The two upright columns of a bench robot are hollow profiles, of which the left one carries cables, and each needs its open top closed against dust, glue and dropped screws; that makes 600 caps a year. A column's end is 25 x 105 mm with 1 mm corner radii, and has two M3 threads on the middle of its width, 49 mm either side of its centre. The cap carries no load beyond a hand resting on it, and it is in plain view beside painted surfaces.

A push-in plug would need a mould and could be knocked loose, while the column already offers two threads. So the cap is a flat plate, laser-cut from 1.5 mm DC01 steel and painted like its surroundings.

It has the column's outer size, 25 x 105 mm with 1 mm corners, so no rim stands out to catch a sleeve. Two 3.4 mm holes, 98 mm apart, leave the M3 screws 0.4 mm of play to line the edges up. The plate is symmetric and fits either column, either way round.

The laser leaves the outline's edges sharp, just where a hand rests. So they are broken by 0.3 mm all round, on both faces, before painting.

The model, in build123d:

```python
"""Column cap. The origin is on the underside, at the middle of one long edge; x runs across the width, y along the length and z up."""

import math
from collections import namedtuple
from build123d import *

STEEL = 1.5
EDGE_BREAK = 0.3  # of cut edges that a hand meets, before the paint
CLEAR = {3: 3.4, 4: 4.5, 5: 5.5, 6: 6.6}
POINT = math.tan(math.radians(31))  # a drill's point, as a share of its radius
COLUMN_W, COLUMN_D, COLUMN_Z, CAP_T = 25, 105, (20, 451.5), STEEL
CAP_SCREW = (12.5, 49)
UP = Vector(0, 0, 1)
DOWN = -UP
BOTH = (-1, 1)
ADD, CUT = Mode.ADD, Mode.SUBTRACT
STANDING = (Align.CENTER, Align.CENTER, Align.MIN)


def disc(d, z0, z1, mode=ADD):
    with Locations((0, 0, min(z0, z1))):
        Cylinder(d / 2, abs(z1 - z0), align=STANDING, mode=mode)


def facing(points, way):
    return Locations(*[Plane(p, z_dir=way).location for p in points])


Drilling = namedtuple("Drilling", "points way d depth blind counterbore countersink pitch")
DRILLINGS = []  # a list of the holes made; the shape doesn't depend on it


def holes(points, way, d, depth, blind=False, counterbore=None, countersink=None, pitch=None):
    """Drilled from the points along way; a blind hole ends in the drill's point."""
    DRILLINGS.append(Drilling([Vector(p) for p in points], way, d, depth, blind, counterbore, countersink, pitch))
    with facing(points, way):
        disc(d, 0, depth, CUT)
        if blind:
            with Locations((0, 0, depth)):
                Cone(d / 2, 0, d / 2 * POINT, align=STANDING, mode=CUT)
        if counterbore:
            disc(counterbore[0], 0, counterbore[1], CUT)
        if countersink:
            Cone(countersink / 2, d / 2, (countersink - d) / 2, align=STANDING, mode=CUT)


def outline(corners, radius=0):
    """A polygon; a corner may bring its own radius as a third number."""
    with BuildSketch() as sketch:
        points = [c[:2] for c in corners]
        area = sum(a[0] * b[1] - a[1] * b[0] for a, b in zip(points, points[1:] + points[:1]))
        Polygon(*(points if area > 0 else points[::-1]), align=None)
        for c in corners:
            if r := c[2] if len(c) > 2 else radius:
                fillet(sketch.vertices().sort_by_distance(c[:2])[0], r)
    return sketch.sketch


def rounded(x0, x1, y0, y1, radius=0):
    return outline([(x0, y0), (x1, y0), (x1, y1), (x0, y1)], radius)


def along_z(sketch, z0, z1, mode=ADD, on=Location()):
    extrude(on * Pos(0, 0, z0) * sketch, z1 - z0, dir=Plane(on).z_dir, mode=mode)


CAP_SCREWS = [(CAP_SCREW[0], s * CAP_SCREW[1], COLUMN_Z[1]) for s in BOTH]

with BuildPart() as cap:
    along_z(rounded(0, COLUMN_W, -COLUMN_D / 2, COLUMN_D / 2, 1), 0, CAP_T)
    chamfer([e for face in cap.faces().filter_by(Axis.Z) for e in face.edges()], EDGE_BREAK)  # the outline only; the holes follow
    holes([(x, y, CAP_T) for x, y, _ in CAP_SCREWS], DOWN, CLEAR[3], CAP_T)

result = cap.part
```
